- Two a grapple, 240 a year. The pair takes the cylinder rod's push into the inner jaw and also holds the links that tie the jaws together.
- Datum: the jaw's pivot axis, jaws shut; first figure toward the blade, second up.
- Rod pin 50 mm at (−76, 19); link pin 50 mm at (72, −28).
- M12 bolts for the pins' keepers at (−114, −45) and (49, −99).
- Cross tube 114.3 mm at (−31, −138).
- 16 mm of room sideways. An 86 mm boss, 15 mm long, backs the rod pin's bore.
- Load: 119 kN at the rod pin, away from the blade when shut and turning down toward the tube as the jaw opens; up to 98 kN at the link pin.

Two pins, two bolts and a tube in one plane make this a flat plate, 15 mm thick to suit the gap. It is laser cut from 450 HB wear steel and slides over the tube, so it can be welded all the way round.

At the top of the tube it is about 219 mm wide. The rod pin is 100 mm above that, so 119,000 × 100 / (15 × 219² / 6) = 99 MPa when shut. Part open, with the push slanting down, I estimate about 140 MPa. The rims of the bores see much more, which is why I don't use S355. The link pin bears on bare plate at 98,000 / (50 × 15) = 131 MPa.

There are 27 mm of plate round the rod pin and 20 mm round the link pin. A rounded corner below the rod pin holds its keeper's bolt. Both bores are cut small and finished in line after welding.

The part in build123d (millimetres):

```python
"""Rod lug. Round the cross tube, beside the rod eye; carries the rod pin and a link pin."""

import math
from build123d import *

PIVOT_Y, PIVOT_Z = 305, 384  # jaw pivots, each side of the middle
BASE_ARM, ROD_ARM, LINK_ARM = 75, 78, 77  # pivot to base pin, rod pin and link pin
BASE_LEVER, ROD_LEVER = 25, 14  # degrees above the level, leaning outward
LINK_LENGTH = 609  # lets the inner jaw lead, so that its tines pass 16 mm inside the outer blade
PIN_BORE = 50
PLATE = 15  # frame plates, pivot plates, lugs and stops
WELD_GAP = 0.2  # on the diameter, where a round piece is welded into a cut hole
LEAD_IN = 1
M12_CLEAR = 13.5
TUBE = (-31, -138)
TUBE_D = 114.3
WRAP_R = 68
LUG_R = 52
LUG_SMALL_R = 45
ROD_LUG_CORNER = (-120, -52)
LUG_CORNER_R = 20
KEEPER_L = 75
ROD_KEEPER = -121
LINK_KEEPER = -108


def polar(origin, length, degrees):
    return (origin[0] + length * math.cos(math.radians(degrees)), origin[1] + length * math.sin(math.radians(degrees)))


def bearing(a, b):
    return math.degrees(math.atan2(b[1] - a[1], b[0] - a[0]))


def corner_angle(a, b, opposite):
    """The angle between sides a and b of a triangle."""
    return math.degrees(math.acos((a * a + b * b - opposite * opposite) / (2 * a * b)))


PIVOT = (0, 0)
ROD_PIN = polar(PIVOT, ROD_ARM, 180 - ROD_LEVER)


def linkage(opened):
    """The base pin (y, z) and the angle of the inner jaw's link lever below the level, with the outer jaw opened by so many degrees."""
    base, inner = polar((-PIVOT_Y, PIVOT_Z), BASE_ARM, 180 - BASE_LEVER - opened), (PIVOT_Y, PIVOT_Z)
    return base, bearing(inner, base) % 360 + corner_angle(math.dist(inner, base), LINK_ARM, LINK_LENGTH) - 180


BASE_AT, LINK_LEVER = linkage(0)
LINK_PIN = polar(PIVOT, LINK_ARM, -LINK_LEVER)
ROD_BOLT = polar(ROD_PIN, KEEPER_L, ROD_KEEPER)
LINK_BOLT = polar(LINK_PIN, KEEPER_L, LINK_KEEPER)


def belt(*wheels):
    """A face bounded by straight lines round circles (x, y, r), anticlockwise. No r is a sharp corner, a negative r a hollow one."""
    wheels = [(*w, 0)[:3] for w in wheels]
    runs = []
    for a, b in zip(wheels, wheels[1:] + wheels[:1]):
        way = bearing(a, b) - math.degrees(math.asin((b[2] - a[2]) / math.dist(a[:2], b[:2])))
        runs.append((polar(a, a[2], way - 90), polar(b, b[2], way - 90), way))
    edges = []
    for wheel, before, run in zip(wheels, runs[-1:] + runs, runs):
        if wheel[2]:
            turn = (run[2] - before[2]) % 360 - 360 * (wheel[2] < 0)
            edges.append(Edge.make_three_point_arc(before[1], polar(wheel, wheel[2], before[2] + turn / 2 - 90), run[0]))
        edges.append(Edge.make_line(run[0], run[1]))
    return Face(Wire(edges))


def cut_plate(face, thickness, bores=(), bolts=(), on_tube=False):
    """A flat plate with its pin bores, keeper bolt holes and the seat for the cross tube."""
    with BuildPart() as plate:
        with BuildSketch():
            add(face)
            if on_tube:
                with Locations(TUBE):
                    Circle((TUBE_D + WELD_GAP) / 2, mode=Mode.SUBTRACT)
        extrude(amount=thickness)
        for place in bores:
            with Locations((*place, thickness), Pos(*place) * Rot(180, 0, 0)):
                CounterSinkHole(PIN_BORE / 2, PIN_BORE / 2 + LEAD_IN / 2, counter_sink_angle=90)
        for place in bolts:
            with Locations(place):
                Hole(M12_CLEAR / 2)
    return plate.part


face = belt((*TUBE, WRAP_R), (*LINK_PIN, LUG_SMALL_R), (*ROD_PIN, LUG_R), (*ROD_LUG_CORNER, LUG_CORNER_R))

result = cut_plate(face, PLATE, [ROD_PIN, LINK_PIN], [ROD_BOLT, LINK_BOLT], on_tube=True)
```
